In the lifting arms of a welding positioner, the 50 mm pins of the head and of the lift cylinders are each held by a pair of these, one at either end. Two 20 mm side plates stand 190 mm apart, each with an 81 mm round opening, and the swinging eye between them is 148 mm long, with a 3 mm bush flange and 1 mm of play at each end. Round the lift cylinders' pins a 15 mm doubler with a 91 mm hole lies on the inner face of each plate. The pin itself doesn't turn here. One end takes up to 51 kN from the lift cylinder, and the two ends must finish in line although the arm is welded. Production needs 320 a year.

Between the plates the eye leaves 21 mm on each side, of which flange and play use 4 mm. I fill the other 17 mm with a collar, so the pin is held right beside the eye and bends less.

The piece is turned from S355 hollow bar, which welds to the plates and needs little boring. It is 37 mm long: a spigot of 80 mm diameter passes through the 20 mm plate, and the collar of 90 mm bears on the plate's inner face. The collar sets the depth and takes the weld. At the lift cylinders' pins only 17 - 15 = 2 mm of it stands out of the doubler, too little for a fillet. So the collar's outer edge toward the eye gets a chamfer of 7 mm at 45°. It reaches 7 - 2 = 5 mm below the doubler's face, and the weld fills the groove between it and the plain hole. The end face keeps 90 - 2 × 7 = 76 mm, just enough for the bush's 76 mm flange. At the head 17 - 7 = 10 mm of full collar is left beside the plate for a fillet, so one boss serves both places.

The pin presses on it with 51,000 / (50 × 37) = 28 N/mm². Welding pulls the bosses out of line, so the 50 mm bore is cut to size through both of them in the finished arm. Chamfers of 1 mm at the ends help the pin in. Those of the bore are cut after boring, which takes (50 - 46) / 2 = 2 mm a side and would remove them.

The model, in CadQuery:

```python
"""Pin boss."""

import cadquery as cq

BORE = 50  # H7, as bored in the welded arm; the loose piece is turned to 46
BUSH_FLANGE = 3
END_PLAY = 1
LEAD_IN = 1
BOSS_D, BOSS_COLLAR_D, HUB_L = 80, 90, 148
WELD_CHAMFER = 7  # on the collar toward the eye: a groove for the weld to the doubler
PLATE = 20  # the arm's side plates
ARM_W = 230
ARM_GAP = ARM_W - 2 * PLATE
THRUST = BUSH_FLANGE + END_PLAY
BOSS_COLLAR = (ARM_GAP - HUB_L) / 2 - THRUST

piece = (
    cq.Workplane("XY")
    .circle(BOSS_COLLAR_D / 2)
    .extrude(BOSS_COLLAR)
    .faces(">Z")
    .workplane()
    .circle(BOSS_D / 2)
    .extrude(PLATE)
)
piece = piece.faces("<Z").edges().chamfer(WELD_CHAMFER)
piece = piece.faces(">Z").workplane().hole(BORE)
piece = piece.faces(">Z").edges().chamfer(LEAD_IN)
piece = piece.faces("<Z").edges(cq.selectors.RadiusNthSelector(0)).chamfer(LEAD_IN)

result = piece
```
